- Underside of the middle of a survey aircraft's tailplane, in which two elevator servos are fitted from below.
- Positions run forward from the elevator hinge (x) and sideways from the centre line (y).
- The leading edge is at x 219. The section is 28 mm thick at x 121 and tapers by 1.9° a side to the hinge; the nose ahead of that is curved.
- It is bonded to a nose strip at x 208 to 217.5, ribs at y ±88 to ±92, and a rear spar at x 12 to 16. The elevator's round nose, 10 mm in radius, turns behind it.
- Printed end pieces carry on from y ±270, with spigots 14 mm long inside the skin.
- Each servo unit drops through a clear opening of at least 58 × 49 mm, x 51 to 109 and y ±142 to ±191. Its four 2.2 mm screws are at x 47 and 113, y ±139 and ±194, and bite into a plate behind the skin.
- Air load is about 0.33 kPa; a stalled servo pushes with 125 N.
- 40 a year.

With so little air load, mass at the far end of the aircraft matters more than strength. The skin is vacuum-formed ABS only 0.8 mm thick, 540 mm wide and the same section throughout, so the form is a plain straight one.

It ends 6 mm ahead of the hinge. That covers the rear spar, 6 mm further forward, and leaves the elevator's nose free to turn.

Two openings of 60 × 51 mm are routed square to the flat part of the skin. They are 1 mm larger all round than the servo unit's clear opening, so the plate behind sets the fit and not the trimmed sheet. Corners are rounded at 4 mm. The screw holes are 3.2 mm for 2.2 mm screws: the screws pass freely and pull on the plate, and a 125 N push does not depend on threads in thin plastic.

The model, in CadQuery:

```python
"""Tail lower skin."""

import math
import cadquery as cq

BOND = 0.15  # glue line
SEAM = BOND / 2
SPAN = 3000
BREAK_CHORD = 415
TIP_CHORD = 280
BREAK_Y = 358
PANEL = SPAN / 2 - BREAK_Y
SKIN = 1.0
FOIL = {1: [(0, 0), (0.008, 0.0155), (0.025, 0.033), (0.06, 0.056), (0.12, 0.078), (0.2, 0.095), (0.3, 0.104), (0.4, 0.104), (0.5, 0.098), (0.6, 0.0855), (0.7, 0.066)],
        -1: [(0, 0), (0.008, 0.0145), (0.025, 0.024), (0.06, 0.031), (0.12, 0.0345), (0.2, 0.0336)]}
TAIL_LE, TAIL_TE, TAIL_NOSE = -1172, -1460, 98
TAIL_SKIN = 0.8
TAIL_CENTRE = 270
NOSE_SHAPE = [(0, 0), (0.02, 0.24), (0.07, 0.44), (0.17, 0.64), (0.35, 0.85), (0.6, 0.98), (0.8, 1.02), (1, 1)]
FLANK = 1.9  # slope of the flat sides of tailplane and fins
FLAP_R = 10
FLAP_L = 370
FLAP_GAP = 2
LIP = 6
LINK = 70
TRAY_OPENING = (-19, 39, -44, 5)
TRAY_SCREWS = [(x, z) for x in (-23, 43) for z in (-47, 8)]


def cos(a):
    return math.cos(math.radians(a))


def tan(a):
    return math.tan(math.radians(a))


def contour(points, slope, aft, grow, side):
    """One side of an aerofoil: a curved nose through points, then a flat that falls by slope to x = aft; grown by grow."""
    points = [cq.Vector(*p) for p in points]
    length = points[0].x - points[-1].x
    steps = [math.sqrt((points[0].x - p.x) / length) for p in points]
    rise = (points[1].y - points[0].y) / steps[1]
    ways = [cq.Vector(-0.05 * rise, rise), cq.Vector(-2 * length, -2 * length * slope)]
    base = cq.Edge.makeSpline(points, tangents=ways, parameters=steps, scale=False)
    run = [base.tangentAt(t, mode="parameter") for t in steps]
    moved = [points[0] + cq.Vector(grow, 0), *(p + cq.Vector(t.y, -t.x) * grow for p, t in zip(points[1:], run[1:]))]
    ways[0] = ways[0] * ((moved[1].y - moved[0].y) / steps[1] / rise)
    moved.append(cq.Vector(aft, moved[-1].y - (moved[-1].x - aft) * slope))
    moved, ways = ([(p.x, side * p.y) for p in row] for row in (moved, ways))
    return moved, ways, steps


def foil_slope(side):
    u, v = FOIL[side][-1]
    return v / (1 - u)


def tail_contour(side, grow):
    """grow is measured from the outside of the skin; x is from the elevator hinge."""
    le = TAIL_LE - ELEVATOR_X
    half = FLAP_R / cos(FLANK) + (le - TAIL_NOSE) * tan(FLANK) - SEAM
    return contour([(le - u * TAIL_NOSE, SEAM + v * half) for u, v in NOSE_SHAPE], tan(FLANK), LIP, grow, side)


def tail_half(side, grow):
    """The solid between a contour and the seam."""
    points, ways, steps = tail_contour(side, grow)
    return (
        cq.Workplane("XZ", origin=(0, TAIL_CENTRE, 0))
        .spline(points[:-1], tangents=ways, parameters=steps, scale=False)
        .lineTo(*points[-1])
        .lineTo(LIP, side * SEAM)
        .close()
        .extrude(2 * TAIL_CENTRE)
    )


SWEEP = math.degrees(math.atan(0.7 * (BREAK_CHORD - TIP_CHORD) / PANEL))
UPPER, LOWER = (math.degrees(math.atan(foil_slope(side) / cos(SWEEP))) for side in (1, -1))
HINGE_AHEAD = ((FLAP_R - SKIN) * (1 / cos(UPPER) + 1 / cos(LOWER)) - 2 * SEAM) / (tan(UPPER) + tan(LOWER))
HINGE_UP = (FLAP_R - SKIN) / cos(LOWER) - SEAM - HINGE_AHEAD * tan(LOWER)
FLAP_CHORD = math.hypot(HINGE_AHEAD, HINGE_UP)
ELEVATOR_X = TAIL_TE + round(FLAP_CHORD)
ELEVATOR_Y = FLAP_GAP / 2 + FLAP_L / 2


def tail_cuts():
    """Square to the skin's flat side"""
    x0, x1, z0, z1 = TRAY_OPENING
    opening = (
        cq.Workplane("XY")
        .box(x1 - x0 + 2, z1 - z0 + 2, 60)
        .edges("|Z")
        .fillet(4)
        .translate((LINK + (x0 + x1) / 2, ELEVATOR_Y + (z0 + z1) / 2, 0))
    )
    screws = (
        cq.Workplane("XY")
        .pushPoints([(LINK + x, ELEVATOR_Y + z) for x, z in TRAY_SCREWS])
        .circle(3.2 / 2)
        .extrude(30, both=True)
    )
    left = opening.union(screws)
    return left.union(left.mirror("XZ")).rotate((0, 0, 0), (0, 1, 0), FLANK)


side = -1

result = tail_half(side, 0).cut(tail_half(side, -TAIL_SKIN)).cut(tail_cuts())
```
